- A solder feeder pushes soft 0.8 mm wire with a driven roller; this idle roller presses the wire on to it.
- Datum: a plane 0.1 in front of the lever that carries it; nothing of this part may lie behind it.
- Bearing: 4 x 13 x 5, from 3.5 to 8.5 in front of the datum, on a 6.5 boss. A hand knob of 14 diameter begins at 12.
- Wire: centred 6 in front of the datum.
- Driven roller: steel, 20 diameter, with a knurled band 3 wide under the wire. The axes are 20 apart when the lever is fully closed.
- Force: 22 N. Speed: 50 mm/s of wire.
- The wire must be gripped but not flattened, and the knurl must not chew this part when no wire is in.
- Flux residue is present. 150 a year.

With the axes 20 apart and a 20 mm driven roller, the roller has to be 20 as well, and the two rims meet when the lever closes. That contact is used as the stop.

A track 0.5 deep is sunk under the wire. A 0.8 wire stands 0.3 out of it, so the spring's 22 N goes into the wire first, and the rims limit any flattening to that 0.3. At 3.6 the track is wider than the 3 mm knurl, which therefore turns free of the brass when there is no wire, provided that the two are lined up. The lever floats 0.1 either way along its pivot, so that in a track of 3.15, with 0.075 a side, the knurl could get 0.025 under a rim and chew it, even when the two are set dead in line. 3.6 leaves 0.3 a side: 0.1 for this float, and 0.2 for the bearing's play and the setting.

Brass turns cleanly, and a nickel finish protects it from flux. The bearing is pressed into a 12.99 bore against a step at 3.5, which brings the track's middle to 6. Behind the step an 11 mm hole clears the lever's boss. The roller ends at 11.5, 0.5 short of the knob. At least 3 of metal is left between track and bearing.

The part in OpenSCAD (millimetres):

```openscad
// Pinch roller.

$fn = 96;

SEAT_TIGHT = 0.01;
ROLLER_D = 20;
TRACK_W = 3.6;  // the knurl's 3, and 0.3 a side for the lever's float, the bearing's play and the setting
TRACK_DEPTH = 0.5;
TRACK_AT = [14, 6];
TRACK = [
    for (p = [[0, -1], [TRACK_DEPTH, -1], [TRACK_DEPTH, 1], [0, 1]])
        [ROLLER_D - 2 * p[0], TRACK_AT[1] + p[1] * TRACK_W / 2]
];

// for a 624 bearing
PINCH_ROLLER = [
    [[19, 0], [ROLLER_D, 0.5], each TRACK, [ROLLER_D, 11], [19, 11.5]],
    [[11, 0], [11, 3.5], [13 - SEAT_TIGHT, 3.5], [13 - SEAT_TIGHT, 11], [14, 11.5]]
];

// Revolves a profile of [diameter, z] about z.
module spin(outside, bore) {
    inside = [for (i = [len(bore) - 1 : -1 : 0]) bore[i]];
    rotate_extrude()
        polygon([for (p = concat(outside, inside)) [p[0] / 2, p[1]]]);
}

spin(PINCH_ROLLER[0], PINCH_ROLLER[1]);
```
